A camera head tilts between two arms. One side is driven; this piece is the fixed pivot on the other, and the camera's wires pass through it.

Datum: floor of the arm's pocket, outward positive.
- Arm wall: 0 to -2.3 mm, reamed 6.5 mm. M1.6 threads lie on a 5 mm radius at 60, 180 and 300 degrees from the arm's tip.
- Pocket: 6.8 mm radius at the floor, with a 0.5 mm fillet, 3.4 mm deep. A boss 3.7 mm wide, also filleted, stands at the tip, 5.7 mm from the centre.
- Ball bearing, 5 mm bore, from -4.4 to -6.9 mm. Its inner ring must slide.
- A spring 5.9 mm outside and 5.1 mm inside pushes that ring with 2 N and needs 2.4 mm of length.
- A plug 2.2 x 1.1 mm in section passes through inside a sleeve 0.2 mm thick. Wires twist 165 degrees and must not chafe.
- Radial load 0.3 N at 3 g.
- Sealed interior; 20,000 a year.

The bearing limits the outside to 5 mm and the plug wants the largest hole. A 3.6 mm bore keeps 3.2 mm inside the sleeve, against the plug's 2.5 mm diagonal. The remaining wall is 0.7 mm. At 0.3 N on a 3.7 mm lever the bending stress is well under 1 MPa.

The journal is 4.99 mm, so the bearing's inner ring slides under the spring. A 6.48 mm pilot centres the piece in the arm. It ends at -2.0 mm, and that step is the spring's seat, exactly 2.4 mm from the bearing.

A flange 13.2 mm across and 1.2 mm thick takes three screws. Its lower edge is chamfered 0.4 mm to clear the pocket's fillet. A 4.8 mm notch fits round the boss and its fillet and sets the angle.

Both mouths of the bore are flared, 0.3 mm inside and 0.4 mm outside, so wires meet no sharp edge. I turn it from 7075 aluminium, with journal, pilot and seat in one set-up, then mill the notch and drill the flange.

The part in CadQuery (millimetres):

```python
"""Idle shaft. Hollow for the camera's harness and its plug, and flared so that it can't chafe. Its origin lies in the face that seats on the arm."""

import math
import cadquery as cq

CLEAR_D = 1.8
COVER_SCREW_R = 5.7
IDLE_WALL_X = 19.4
PILOT_D = 6.5
JOINT_SCREW_R = 5
IDLE_SCREW_ANGLES = (60, 180, 300)
JOURNAL_PLAY = 0.01
PILOT_PLAY = 0.02
LEAD_IN = 0.3
IDLE_BEARING = (5, 8, 2.5)
BEARING_FLANGE_T = 0.6
SPOT_FACE_X = 14.4
IDLE_FLANGE_D, IDLE_FLANGE_T, IDLE_BORE, IDLE_END, IDLE_NOTCH_D = 13.2, 1.2, 3.6, 12.2, 4.8
IDLE_FLARE, IDLE_RELIEF = 0.4, 0.4  # chamfers at the bore's mouth and under the flange's edge
SPRING_L = 2.4


def sin(degrees):
    return math.sin(math.radians(degrees))


def cos(degrees):
    return math.cos(math.radians(degrees))


def clock(radius, angle):
    """A place round the tilt axis, by its angle from the arm's tip."""
    return radius * sin(angle), radius * cos(angle)


def turned(*corners):
    """A solid of revolution about z, from the corners (diameter, z) of its section."""
    return (
        cq.Workplane("XZ")
        .polyline([(d / 2, z) for d, z in corners])
        .close()
        .revolve(360, (0, 0, 0), (0, 1, 0))
    )


def tubular(front, back, bore):
    """A hollow turned piece. Its outside before and behind its largest diameter, and its bore, all run from the same end."""
    return turned(*front, *back, *reversed(bore))


IDLE_SCREWS = [clock(JOINT_SCREW_R, angle) for angle in IDLE_SCREW_ANGLES]
IDLE_JOURNAL = IDLE_BEARING[0] - JOURNAL_PLAY
SPRING_X = SPOT_FACE_X + BEARING_FLANGE_T


def wall_boss(place, way, width):
    """The outline of a screw boss that runs on into the wall beside it."""
    return (
        cq.Workplane("XY", origin=(*place, 0))
        .transformed(rotate=(0, 0, way))
        .center(width / 2, 0)
        .slot2D(2 * width, width)
    )


def idle_shaft_section():
    pilot, tip, step = PILOT_D - PILOT_PLAY, IDLE_END - IDLE_WALL_X, SPRING_X + SPRING_L - IDLE_WALL_X
    outside = [(IDLE_JOURNAL - LEAD_IN, tip), (IDLE_JOURNAL, tip + LEAD_IN), (IDLE_JOURNAL, step), (pilot - LEAD_IN, step), (pilot, step + LEAD_IN), (pilot, 0),
               (IDLE_FLANGE_D - 2 * IDLE_RELIEF, 0), (IDLE_FLANGE_D, IDLE_RELIEF), (IDLE_FLANGE_D, IDLE_FLANGE_T)]
    bore = [(IDLE_BORE + 2 * LEAD_IN, tip), (IDLE_BORE, tip + LEAD_IN), (IDLE_BORE, IDLE_FLANGE_T - IDLE_FLARE), (IDLE_BORE + 2 * IDLE_FLARE, IDLE_FLANGE_T)]
    return outside, [], bore


body = tubular(*idle_shaft_section())
shaft = (
    body.faces(">Z")
    .workplane(origin=(0, 0, 0))
    .pushPoints(IDLE_SCREWS)
    .hole(CLEAR_D)
    .cut(wall_boss((0, COVER_SCREW_R), 90, IDLE_NOTCH_D).extrude(IDLE_FLANGE_T))  # the notch round the cover's boss clocks it
)

result = shaft
```
